Upper housing and heat sink of a drone motor's speed controller. Datum: the seam with the lower tray; x outward from the motor's axis, z up.

- Board: x = -149.5 to -51, y ±20.5, but only ±15.5 behind x = -144.5 and in front of x = -62; top face at z = 5.5. M2.5 screws from below at x, y = -146.2, ±6.75; -100.2, ±17.2; -54.5, 0.
- Twelve transistors, tops at z = 6.3, within x = -131 to -105 and y ±20, give off 47 W at full power. A soft pad 1 mm thick goes on them.
- Six capacitors up to z = 18, at x = -93, -82, -71 and y ±7, 10 mm across.
- Tray: four M3 from below at x = -150 and -57, y ±21.8; a soft bead between the rims.
- Rotor: 43.8 mm radius. Blades sweep past at z = 40.
- Seven leads leave at the front. Air of 50 °C, hosing.
- 3,000 a year.

47 W has to reach the propeller's wash, so the housing is itself the heat sink. Die-cast A380 gives fins, bosses and walls in one shot.

Over the transistors the roof comes down to z = 7.05, a seat that squeezes the 1 mm pad to 0.75 mm. That gap decides how hot they run, so the seat, the five board bosses and the rim are milled in one set-up.

Seven rows of fins, 5.2 mm apart, stand 6 mm over the deck above the transistors. They are cut across into groups. The capacitors need height, so the roof rises there to a plateau at 21.5 mm with ribbed flanks, which leaves 1.5 mm over their tops.

The front is hollowed to a 45.5 mm radius and clears the rotor by 1.7 mm. Posts at the corners take the tray's screws outside the bead, so no screw hole leads into the sealed room. A notch at the front lets the leads out.

CAD program (CadQuery, mm):

```python
"""Controller case."""

import math
import cadquery as cq

DRAFT = 1
EDGE = 0.3
STOCK = 0.35
PITCH = {2.5: 0.45, 3: 0.5, 4: 0.7, 5: 0.8}  # ISO metric coarse
ESC_REAR, ESC_Y, ESC_FRONT_R, ESC_ROOM_X = -153, 24, 45.5, -48
CORNER_X, CORNER_Y, HORN = (-146.5, -60), 25.1, ((-148, 14.5), (-140, 12))  # posts at the corners; the rear ones rise over the deck
CASE_H, LEDGE_H, PLATEAU_H, FIN_H, ROOF_T = 12, 16, 21.5, 18, 2
LEDGE_X, PLATEAU_X, PLATEAU_Y = (-103, -62.5), (-100.8, -63.2), 17.8
FINS, FIN_PITCH, FIN_T, RIBS, RIB_PITCH, RIB_X, RIB_T = 7, 5.2, 2.6, 6, 6.4, -81.5, 1.8
FIN_ROWS = (((-149, CASE_H), (-145, FIN_H), (-134.5, FIN_H), (-132.5, CASE_H)),
            ((-130.5, CASE_H), (-129.3, FIN_H), (-119.2, FIN_H), (-117.2, CASE_H)),
            ((-115.2, CASE_H), (-114.2, FIN_H), (-107, FIN_H), (-103.5, PLATEAU_H), (-99.5, PLATEAU_H), (-99.5, CASE_H)),
            ((-64.5, CASE_H), (-64.5, PLATEAU_H), (-61.5, PLATEAU_H), (-54, 14.5), (-44, 14), (-43, CASE_H)))
CLOSE_X = (-150, -57)
CLOSE_Y = 21.8
CLOSE_SCREWS = [(x, s * CLOSE_Y) for x in CLOSE_X for s in (-1, 1)]
BEAD_INSET = 1.7
BEAD_BYPASS = 3.3
CASE_LAP = 1.1
GROMMET_Y = 17.6
GROMMET_Z = (-4.4, 3.2)
BOARD_Z = 3.9
BOARD_T = 1.6
BOARD_SCREWS = ((-146.2, -6.75), (-146.2, 6.75), (-100.2, -17.2), (-100.2, 17.2), (-54.5, 0))
FET_X = (-109, -127.4)
FET = (6, 5, 0.8)
THERMAL_PAD, THERMAL_R, THERMAL_X, THERMAL_SET = (25, 39, 1), 3, sum(FET_X) / 2, 0.75


def tapped(at, m, thread, depth=None):
    """Place, drill diameter, drill depth, thread diameter and thread depth of a hole."""
    return at, round(m - PITCH[m], 2), depth or thread + 3 * PITCH[m], m, thread


CASE_HOLES = [*[tapped((x, y, 0), 3, 6.5) for x, y in CLOSE_SCREWS],
              *[tapped((x, y, BOARD_Z + BOARD_T), 2.5, 4.2, 5) for x, y in BOARD_SCREWS]]


def outline(points, radius=0, where=lambda v: True):
    """A closed polygon as a wire; all its corners, or those picked, are rounded on request."""
    wire = cq.Wire.makePolygon([cq.Vector(x, y, 0) for x, y in points], close=True)
    if radius:
        face = cq.Face.makeFromWires(wire)
        corners = [v for v in face.Vertices() if where(v)]
        if corners:
            wire = face.fillet2D(radius, corners).outerWire()
    return wire


def plate(x0, x1, y0, y1, z, radius=0):
    sketch = cq.Sketch().rect(x1 - x0, y1 - y0)
    if radius:
        sketch = sketch.vertices().fillet(radius).reset()
    return cq.Workplane("XY", origin=((x0 + x1) / 2, (y0 + y1) / 2, z)).placeSketch(sketch)


def both_sides(points):
    return [*points, *[(-a, b) for a, b in reversed(points)]]


def in_row(workplane, points, pitch, count, middle=0):
    """Draws the same polygon several times along the local x."""
    for k in range(count):
        x = middle + (k - (count - 1) / 2) * pitch
        workplane = workplane.polyline([(x + a, b) for a, b in points]).close()
    return workplane


def turned(profile, at=(0, 0, 0)):
    """A solid of revolution about z from (radius, z) corners."""
    return cq.Workplane("XZ", origin=at).polyline(profile).close().revolve(360, (0, 0, 0), (0, 1, 0))


def drill(body, holes):
    """Cuts holes with their drill points; a thread is plain at its major diameter."""
    for at, d, depth, tap, tap_depth in holes:
        r, point = d / 2, d / 2 / math.tan(math.radians(59))
        thread = [(tap / 2, -0.3), (tap / 2, tap_depth), (r, tap_depth)]
        body = body.cut(turned([(0, -0.3), *thread, (r, depth), (0, depth + point)], at))
    return body


def esc_outline():
    """Posts stand proud at its corners, and its front is hollowed round the motor."""
    (x0, x1), step = CORNER_X, CORNER_Y - ESC_Y
    side = [(ESC_REAR, CORNER_Y), (x0, CORNER_Y), (x0 + step, ESC_Y), (x1 - step, ESC_Y), (x1, CORNER_Y), (-30, CORNER_Y)]
    return (
        cq.Sketch()
        .face(outline([*[(x, -y) for x, y in side], *reversed(side)]))
        .circle(ESC_FRONT_R, mode="s")
        .reset()
        .vertices("<X")
        .fillet(3)
        .reset()
        .vertices(">X")
        .fillet(2)
        .reset()
    )


def within_bead(grow):
    """The area that the middle of the seal goes round; it passes inside the four screws."""
    rear, wide, neck, slant = ESC_REAR + BEAD_INSET, ESC_Y - BEAD_INSET, CLOSE_Y - BEAD_BYPASS, BEAD_BYPASS * math.sqrt(2)
    x0, x1 = CLOSE_X[0] + slant - CLOSE_Y, CLOSE_X[1] - slant + CLOSE_Y
    side = [(rear, rear - x0), (x0 + wide, wide), (x1 - wide, wide), (x1 - neck, neck), (ESC_ROOM_X + CASE_LAP, neck)]
    middle = outline([*[(x, -y) for x, y in side], *reversed(side)], radius=3)
    return cq.Sketch().face(middle.offset2D(grow)[0])


def grommet_outline():
    low, high = GROMMET_Z
    return both_sides([(GROMMET_Y - 0.6, low), (GROMMET_Y, -STOCK), (GROMMET_Y, STOCK), (GROMMET_Y - 0.6, high)])


BOSS_Z = BOARD_Z + BOARD_T
SINK_Z = BOSS_Z + FET[2] + THERMAL_SET


def sink_outline(z):
    x, y = (size / 2 + EDGE for size in THERMAL_PAD[:2])
    return plate(THERMAL_X - x, THERMAL_X + x, -y, y, z, THERMAL_R + EDGE)


def case_room():
    """As cast."""
    room = cq.Workplane("XY", origin=(0, 0, -STOCK)).placeSketch(within_bead(-CASE_LAP)).extrude(CASE_H - ROOF_T + STOCK, taper=1.5)
    # Headroom for the capacitors
    room = room.union(plate(LEDGE_X[0] + 2.6, LEDGE_X[1] - 2.2, 3.2 - ESC_Y, ESC_Y - 3.2, CASE_H - ROOF_T, 1.5).extrude(LEDGE_H - CASE_H, taper=2))
    room = room.union(plate(PLATEAU_X[0] + 1.9, PLATEAU_X[1] - 1.9, 2 - PLATEAU_Y, PLATEAU_Y - 2, LEDGE_H - ROOF_T, 1.5).extrude(PLATEAU_H - LEDGE_H, taper=2))
    # The roof comes down on the transistors, and bosses on the board
    half = THERMAL_PAD[0] / 2 + 1
    room = room.cut(plate(THERMAL_X - half, THERMAL_X + half, -ESC_Y, ESC_Y, SINK_Z - STOCK).extrude(CASE_H, taper=-3))
    for x, y in BOARD_SCREWS:
        room = room.cut(turned([(0, BOSS_Z - STOCK), (2.6, BOSS_Z - STOCK), (3, PLATEAU_H - ROOF_T), (0, PLATEAU_H - ROOF_T)], (x, y, 0)))
    for x, y in BOARD_SCREWS[2:4]:
        room = room.cut(plate(x - 2, x + 2, *sorted((y, 2 * y)), BOSS_Z + 1).extrude(LEDGE_H, taper=-1.5))
    return room.union(cq.Workplane("YZ", origin=(ESC_ROOM_X - 1, 0, 0)).polyline(grommet_outline()).close().extrude(10))


def case_casting():
    fin = both_sides([(FIN_T / 2, CASE_H - 0.5), (FIN_T / 2 - 0.45, PLATEAU_H + 1)])
    fins = in_row(cq.Workplane("YZ", origin=(ESC_REAR, 0, 0)), fin, FIN_PITCH, FINS).extrude(120)
    rows = [
        cq.Sketch().face(outline([(x, z - 0.5 * (z == CASE_H)) for x, z in row], 1.5, lambda v: abs(v.Y - FIN_H) < 0.01 and v.X < -110))
        for row in FIN_ROWS
    ]
    fins = fins.intersect(cq.Workplane("XZ", origin=(0, ESC_Y, 0)).placeSketch(*rows).extrude(2 * ESC_Y))
    fins = fins.cut(cq.Workplane(obj=cq.Solid.makeCone(ESC_FRONT_R + 0.6, ESC_FRONT_R + 1.4, PLATEAU_H)))

    rib = both_sides([(RIB_T / 2, LEDGE_H - 0.5), (RIB_T / 2 - 0.25, PLATEAU_H + 1)])
    ribs = in_row(cq.Workplane("XZ", origin=(0, ESC_Y, 0)), rib, RIB_PITCH, RIBS, RIB_X).extrude(2 * ESC_Y)
    slope = both_sides([(ESC_Y - 0.5, LEDGE_H - 0.5), (ESC_Y - 0.6, LEDGE_H + 0.2), (PLATEAU_Y + 1.2, PLATEAU_H)])
    ribs = ribs.intersect(cq.Workplane("YZ", origin=(ESC_REAR, 0, 0)).polyline(slope).close().extrude(-ESC_REAR))

    over_decks = cq.Workplane("XZ", origin=(0, 30, 0))
    for x, end in zip(LEDGE_X, (-160, -30)):
        lean = math.copysign(0.2, end - x)
        over_decks = over_decks.polyline([(x + lean, CASE_H), (x - lean, LEDGE_H + 1), (end, LEDGE_H + 1), (end, CASE_H)]).close()
    over_decks = over_decks.extrude(60)
    inner = CLOSE_Y - BEAD_BYPASS + 1
    for y in (inner + 10, -inner):
        horn = cq.Workplane("XZ", origin=(0, y, 0)).polyline([(-160, CASE_H), (-160, HORN[0][1]), *HORN]).close().extrude(10)
        over_decks = over_decks.cut(horn)

    return (
        cq.Workplane("XY", origin=(0, 0, -STOCK))
        .placeSketch(esc_outline())
        .extrude(LEDGE_H + STOCK, taper=DRAFT)
        .cut(over_decks)
        .union(plate(*PLATEAU_X, -PLATEAU_Y, PLATEAU_Y, LEDGE_H, 1).extrude(PLATEAU_H - LEDGE_H, taper=3))
        .union(fins)
        .union(ribs)
        .cut(case_room())
    )


# Rim, bosses and the seat for the thermal pad are milled in one set-up
part = (
    case_casting()
    .cut(plate(-200, 0, -50, 50, -10).extrude(10))
    .cut(sink_outline(SINK_Z).extrude(-1))
    .cut(cq.Workplane("XY", origin=(0, 0, BOSS_Z - 1)).pushPoints(BOARD_SCREWS).circle(3).extrude(1))
)

result = drill(part, CASE_HOLES)
```
